A toy rover's 63 g speaker head sits on a mast that a child leans by hand, 30° back and 13° forward. From the lean axis: two round seats, 9.3 mm across and 3.8 mm long, start 10.7 mm to each side, and each squeezes a 7 × 1.5 mm O-ring for friction. Above them the mast passes a slot 21 mm wide, whose ends should stop the lean: their upper edges lie 11.5 mm forward at 9.4 mm up, and 18.8 mm back at 14.8 mm up. At 110 mm the head's neck turns 75° each way on an 8 × 1.5 mm O-ring. Its 4.6 mm spigot reaches down to 103.2 mm beside a 60° stop lug of 3.7 mm radius, which points back when the head looks ahead and ends at 105.3 mm. Its collar reaches down to 92.5 mm, with a bore that widens from 11.75 mm at 110 mm to 12.1 mm at its mouth, and a screw with a 6 mm washer holds it from inside the mast. Lifted by the head, the rover pulls with 27 N, 119 mm up. The tool may have two slides; 50,000 a year.

The neck's screw goes in from below, so the mast is a tube, moulded in ABS over one long core pin. Two slides form the hollow trunnions, which uses up the tool's allowance.

The foot is 18.3 mm across. At that size it meets the slot's ends at 30° back and 13° forward, so no separate stops are needed. Above 43.5 mm the tube steps down to 12.9 mm and tapers to fit the neck's collar. With 27 N at 119 mm, bending just above the step is 27 × 75.5 / 171 = 12 MPa.

Each trunnion is 9.1 mm across with a 7 mm groove. In the 9.3 mm seat the O-ring is squeezed to 1.15 mm, or 23 %, which gives the friction.

The top is closed by a 1.8 mm floor at 103.2 mm, where the washer bears. Above it, a 210° pocket lets the 60° lug swing 75° each way.

The part in build123d (millimetres):

```python
"""Mast, about its lean axis: x runs along that axis, y to the rover's back and z up."""

import math
from build123d import *

WALL = 1.8
DRAFT = 0.6
LEAN = math.tan(math.radians(DRAFT))
SLOT_HALF = 10.5
MAST_FOOT_D = 18.3
MAST_D = 12.9
MAST_STEP = 43.5
MAST_TOP = 110
MAST_WALL = 2.2
TRUNNION = 9.1
SEAT_W = 3.8
RING_BORE = 7
PAN_HALF = 75
SPIGOT_D = 4.6
STOP_LUG, STOP_R, STOP_H = 60, 3.9, 5  # the pan's stop: degrees, outer radius, depth
MAST_LID = MAST_TOP - STOP_H - WALL


def post(at, d, start, end, plane=Plane.XY, draft=DRAFT):
    """A round boss, or the pin that forms a hole: d across at start, and narrowing by its draft toward end."""
    length = abs(end - start)
    foot = Plane(plane.from_local_coords((*at, start)), x_dir=plane.x_dir, z_dir=plane.z_dir * (1 if end > start else -1))
    if not draft:
        return Solid.make_cylinder(d / 2, length, foot)
    return Solid.make_cone(d / 2, d / 2 - length * math.tan(math.radians(draft)), length, foot)


def lead_in(at, d, mouth, floor, plane=Plane.XY):
    return post(at, d + 0.6, mouth, mouth + math.copysign(0.4, floor - mouth), plane, 40)


def seat(at, d, mouth, floor):
    """A parallel hole for a pin or a journal, with its lead-in; a deep one is drafted down to its last 3 mm."""
    ahead = abs(floor - mouth) - 3 if abs(floor - mouth) > 6 else 0
    wide = d + 2 * ahead * math.tan(math.radians(1))
    hole = post(at, d, mouth, floor, draft=0) + lead_in(at, wide, mouth, floor)
    return hole + post(at, wide, mouth, mouth + math.copysign(ahead, floor - mouth), draft=1) if ahead else hole


def turned(points, plane=Plane.XZ, axis=Axis.Z):
    """A solid of revolution from the corners of its section."""
    with BuildPart() as part:
        with BuildSketch(plane):
            with BuildLine():
                Polyline(*points, close=True)
            make_face()
        revolve(axis=axis)
    return part.part


def seat_x(half):
    """The middle of a friction pivot's seat, beside a hub of that half width."""
    return half + SEAT_W / 2


def trunnions(half, start):
    """Two hollow trunnions along x beside a hub of that half width, each grooved for its friction ring."""
    r, groove, mid = TRUNNION / 2, RING_BORE / 2, seat_x(half + 0.2)
    one = turned([(start, 0), (start, r + 1.2), (half - 0.12, r + 1.2), (half, r), (mid - 1.02, r), (mid - 0.9, groove), (mid + 0.9, groove), (mid + 1.02, r),
                  (mid + 1.8, r), (mid + 2.1, r - 0.3), (mid + 2.1, 2), (start + 1.4, 1.9), (start + 1.4, 0)], Plane.XY, Axis.X)
    return [one, one.rotate(Axis.Z, 180)]


def sector(inner, outer, degrees, start, end, draft=DRAFT):
    """A piece of a ring about z, centred on +y, narrowing by its draft from start down to end."""
    with BuildPart() as part:
        with BuildSketch(Plane.XY.offset(start)):
            with BuildLine():
                near, far = (CenterArc((0, 0), r, 90 - degrees / 2, degrees) for r in (inner, outer))
                Line(near @ 0, far @ 0)
                Line(near @ 1, far @ 1)
            make_face()
        extrude(amount=start - end, dir=(0, 0, -1), taper=draft)
    return part.part


foot, tube = MAST_FOOT_D / 2, MAST_D / 2
foot_top, tube_top = foot - MAST_STEP * LEAN, tube - (MAST_TOP - MAST_STEP) * LEAN
with BuildPart() as mast:
    add(turned([(0, -7), (foot - 0.2, -7), (foot, 0), (foot_top, MAST_STEP - 2.5), (foot_top - 0.7, MAST_STEP - 1), (tube, MAST_STEP), (tube_top + 0.01, MAST_TOP - 0.5), (tube_top - 0.3, MAST_TOP), (0, MAST_TOP)]))
    add(trunnions(SLOT_HALF, foot - 2.6))
    add(turned([(0, -7), (foot - WALL + 0.1, -7), (foot_top - WALL, MAST_STEP - 3.5), (tube - MAST_WALL, MAST_STEP - 1.5), (tube_top - MAST_WALL, MAST_LID), (0, MAST_LID)]), mode=Mode.SUBTRACT)
    # the bore of the neck's spigot, and the way of its stop lug
    add(sector(1, STOP_R, 2 * PAN_HALF + STOP_LUG, MAST_TOP, MAST_TOP - STOP_H), mode=Mode.SUBTRACT)
    add(seat((0, 0), SPIGOT_D + 0.25, MAST_TOP, MAST_LID), mode=Mode.SUBTRACT)

result = mast.part
```
